The front of a rental load carrier needs a panel that holds its controls and sensors, 200 a year, on floors that are mopped and among trolleys. It lies on a steel rail whose face is flat to 145 mm either side of the middle, then turns 55 degrees at R51 into 61 mm flats; the body cover leaves an opening from 50 to 160 mm above the floor, which has R10 upper corners and ends 0.5 mm short of the flats' far ends. From the middle and the floor it takes 16 mm buttons at −91 and −65, a 22 mm stop button with an anti-turn nose at +83 (all 130 high), a 12 mm camera at 0 (139 high), a wide camera's 90 × 18 mm view at 69, and on the outside of each corner flat a pod whose range sensor reaches in through the panel at about 130. A light line shows from 84 to 98, rising to 108 at its ends, 33 mm past each bend. M4 threads lie at ±87 and in both flats, 35 mm past the bend (all 62 high), M3 threads at ±140 (155 high).

One sheet that follows the rail round both corners carries everything without a joint. It is 2 mm DC01, laser-cut flat with its openings and then rolled at the two corners. The light's long window would distort in the rolls, so a bridge is left across it at each corner, and both are milled away afterwards.

The panel runs from 51 to 159.5 mm above the floor and ends 1 mm short of the flats' far ends, with R9.5 upper corners, and so clears the cover.

Holes follow the bought parts with room for paint: 16.4, 12.4 and 22.5 mm, the last with a 3.2 mm notch that keeps the stop button from turning. The range sensors look out from pods glued on the panel's outside; their rear ends and leads pass through 15 × 8 mm slots, which the pods cover. The front M4 screws have 5 mm holes for setting even gaps. Those in the corner flats have slots 14 mm long, because rolling moves them most. The M3 holes are 4 mm, since the usual 3.4 would let the panel shift only 0.2 mm, where the M4 holes allow 0.5. The rim that is glued on its face is held by the same screws, so its designer is asked for 4 mm holes too. Edges that a hand can meet are broken by 0.3 mm.

CAD program (FreeCAD, mm):

```python
"""Front panel."""

import math
import FreeCAD as App
import Part
from FreeCAD import Vector

HALF_W, HALF_L = 236, 376  # the shell at its rim
CUT_ANGLE = 35  # the corners are cut off at this angle to the sides
BODY_PLAN = (HALF_W, HALF_L, 88, 56)  # half width, half length, length of the corner cut, radius at its two ends
SHELL_Z = 51
COVER_HOLE = 5  # for M4, so that a cover can be set to even gaps
NOTCH_R, FRONT_NOTCH_Z = 10, 160
PANEL_IN = 3
PANEL_T = 2
PANEL_U = 1
PANEL_Y, PANEL_TOP = HALF_L - PANEL_IN, FRONT_NOTCH_Z - 0.5
PANEL_SCREW_X, PANEL_SCREW_Z, PANEL_CORNER_U, PANEL_CORNER_SLOT, RIM_SCREW_Z = 87, 62, 26, 14, 155
LIGHT_Z, LIGHT_H, LIGHT_END_H, LIGHT_END_U = 84, 14, 24, (28, 44, 52, 59)
BUTTON_XS = (-91, -65)
BUTTON_Z = 130
STOP_X = 83
EYE_Z = 139
SLOT_W = 90
SLOT_H = 18
SLOT_Z = 69
POD_U = 25
POD_Z = 133
POD_TURN = 32
POD_SLOT = (15, 8)
POD_SLOT_Y = -3
WALL_X = 135
WALL_T = 10
WALL_MID = WALL_X + WALL_T / 2
EDGE_BREAK = 0.3  # brushed off the cut edges that a hand can meet, before the coat
RIM_HOLE = 4  # for M3, with the same play as the M4 holes; the rim's holes must match
PANEL_HOLE = {12: 12.4, 16: 16.4, 22: 22.5}  # for switches and sockets, with room for the coat
NOTCH_W, NOTCH_REACH = 3.2, 12.9  # the IEC 60947-5-1 notch that keeps a 22 mm button from turning
UP = Vector(0, 0, 1)
FORE = Vector(0, -1, 0)
SIDES = (1, -1)  # the robot's left, then its right


def at(origin, z, x):
    return App.Placement(Vector(*origin), App.Rotation(x, z.cross(x), z, "ZXY"))


def on_corner(side, end, inset, u, z):
    """A place on a corner's flat: z points out of it, y up."""
    w, length, cut, r = BODY_PLAN
    a = math.radians(CUT_ANGLE)
    x = w - r + (r - inset) * math.cos(a) - u * math.sin(a)
    y = length - cut - r * math.tan(a / 2) + (r - inset) * math.sin(a) + u * math.cos(a)
    out = Vector(side * math.cos(a), end * math.sin(a), 0)
    return at((side * x, end * y, z), out, UP.cross(out))


def on_front(x, z, out=0):
    return at((x, -PANEL_Y - out, z), FORE, Vector(1, 0, 0))


def turned(x, y, angle):
    return App.Placement(Vector(x, y, 0), App.Rotation(UP, angle))


PODS = [on_corner(side, -1, PANEL_IN, POD_U, POD_Z) * turned(0, 0, -side * POD_TURN) for side in SIDES]
PANEL_SCREWS = [*[on_front(side * PANEL_SCREW_X, PANEL_SCREW_Z) for side in SIDES], *[on_corner(side, -1, PANEL_IN, PANEL_CORNER_U, PANEL_SCREW_Z) for side in SIDES]]
RIM_SCREWS = [on_front(side * WALL_MID, RIM_SCREW_Z, PANEL_T) for side in SIDES]


def bend_centre():
    """The centre of the bend between the front and the left corner flat."""
    w, length, cut, r = BODY_PLAN
    a = math.radians(CUT_ANGLE)
    return Vector(w - cut * math.tan(a) - r * math.tan((math.pi / 2 - a) / 2), r - length, 0)


def plan(inset, u):
    """The edges of the outline round the front, from u on one corner flat to u on the other, and its two ends."""
    a = math.radians(CUT_ANGLE)
    r = BODY_PLAN[3] - inset
    tip = on_corner(1, -1, inset, u, 0).Base
    start, middle, end = [bend_centre() + Vector(r * math.cos(t), -r * math.sin(t), 0) for t in (a, (a + math.pi / 2) / 2, math.pi / 2)]
    tip2, start2, middle2, end2 = [Vector(-p.x, p.y, 0) for p in (tip, start, middle, end)]
    edges = [
        Part.LineSegment(tip, start).toShape(),
        Part.Arc(start, middle, end).toShape(),
        Part.LineSegment(end, end2).toShape(),
        Part.Arc(end2, middle2, start2).toShape(),
        Part.LineSegment(start2, tip2).toShape(),
    ]
    return edges, tip, tip2


def front_band(inset, thickness, u, z0, z1, radius=0):
    """A wall round the front, ending square at u on both corner flats, with a radius at its upper corners."""
    outer, outer_left, outer_right = plan(inset, u)
    inner, inner_left, inner_right = plan(inset + thickness, u)
    right = Part.LineSegment(outer_right, inner_right).toShape()
    left = Part.LineSegment(inner_left, outer_left).toShape()
    face = Part.Face(Part.Wire([*outer, right, *inner[::-1], left]))
    face.translate(Vector(0, 0, z0))
    wall = face.extrude(Vector(0, 0, z1 - z0))
    if radius:
        top = [e for e in wall.Edges if abs(e.CenterOfMass.z - z1) < 0.01]
        wall = wall.makeFillet(radius, sorted(top, key=lambda e: e.CenterOfMass.y)[-2:])
    return wall


def cut_edges(part, thickness):
    """The edges of a sheet piece's cut, on both of its faces."""
    bend_x = bend_centre().x

    def on_bend(edge):
        box = edge.BoundBox
        upright = box.XLength < 0.01 and box.YLength < 0.01
        return upright and bend_x - 1 < abs(edge.CenterOfMass.x) < bend_x + BODY_PLAN[3]

    return [e for e in part.Edges if abs(e.Length - thickness) > 0.01 and not on_bend(e)]


def cutter(edges):
    """A profile in XY, extruded both ways to go through the sheet."""
    face = Part.Face(Part.Wire(edges))
    face.translate(Vector(0, 0, -2 * PANEL_T))
    return face.extrude(Vector(0, 0, 4 * PANEL_T))


def slot(length, width):
    r = width / 2
    h = length / 2 - r
    return cutter([
        Part.LineSegment(Vector(-h, -r, 0), Vector(h, -r, 0)).toShape(),
        Part.Arc(Vector(h, -r, 0), Vector(h + r, 0, 0), Vector(h, r, 0)).toShape(),
        Part.LineSegment(Vector(h, r, 0), Vector(-h, r, 0)).toShape(),
        Part.Arc(Vector(-h, r, 0), Vector(-h - r, 0, 0), Vector(-h, -r, 0)).toShape(),
    ])


def rounded_slot(width, height, radius):
    box = Part.makeBox(width, height, 4 * PANEL_T, Vector(-width / 2, -height / 2, -2 * PANEL_T))
    return box.makeFillet(radius, [e for e in box.Edges if e.BoundBox.ZLength > 1])


def notched_hole(diameter):
    r, x = diameter / 2, NOTCH_W / 2
    y = math.sqrt(r**2 - x**2)
    right, left = Vector(x, y, 0), Vector(-x, y, 0)
    top_left, top_right = Vector(-x, NOTCH_REACH, 0), Vector(x, NOTCH_REACH, 0)
    return cutter([
        Part.Arc(right, Vector(0, -r, 0), left).toShape(),
        Part.LineSegment(left, top_left).toShape(),
        Part.LineSegment(top_left, top_right).toShape(),
        Part.LineSegment(top_right, right).toShape(),
    ])


def light_window(inset, thickness):
    """The light strip's outline, with its raised ends."""
    tip, heel, top, step = LIGHT_END_U
    low, high, raised = LIGHT_Z, LIGHT_Z + LIGHT_H, LIGHT_Z + LIGHT_END_H
    light = front_band(inset, thickness, step, low, high)
    ends = []
    for side in SIDES:
        points = [Vector(-side * u, z, 0) for u, z in ((tip, raised), (top, raised), (step, high), (step + 1, high), (step + 1, low), (heel, low))]
        end = Part.Face(Part.makePolygon(points + points[:1])).extrude(Vector(0, 0, thickness))
        ends.append(end.transformed(on_corner(side, -1, inset + thickness, 0, 0).toMatrix()))
    return light.multiFuse(ends).removeSplitter()


brushed = True

holes = [(PANEL_HOLE[16], [on_front(x, BUTTON_Z) for x in BUTTON_XS]), (PANEL_HOLE[12], [on_front(0, EYE_Z)]), (COVER_HOLE, PANEL_SCREWS[:2]), (RIM_HOLE, RIM_SCREWS)]

panel = front_band(PANEL_IN, PANEL_T, PANEL_U, SHELL_Z, PANEL_TOP, NOTCH_R - 0.5)
panel = panel.cut(light_window(PANEL_IN - 1, PANEL_T + 2))

openings = [
    (rounded_slot(SLOT_W, SLOT_H, 4), on_front(0, SLOT_Z)),
    (notched_hole(PANEL_HOLE[22]), on_front(STOP_X, BUTTON_Z)),
]
openings += [(slot(PANEL_CORNER_SLOT, COVER_HOLE), place) for place in PANEL_SCREWS[2:]]
openings += [(slot(*POD_SLOT), pod * turned(0, POD_SLOT_Y, 90)) for pod in PODS]
for shape, place in openings:
    panel = panel.cut(shape.transformed(place.toMatrix()))

if brushed:
    panel = panel.makeChamfer(EDGE_BREAK, cut_edges(panel, PANEL_T))

for size, places in holes:
    for place in places:
        panel = panel.cut(Part.makeCylinder(size / 2, 6, place.Base, -FORE))

result = panel
Part.show(result)
```
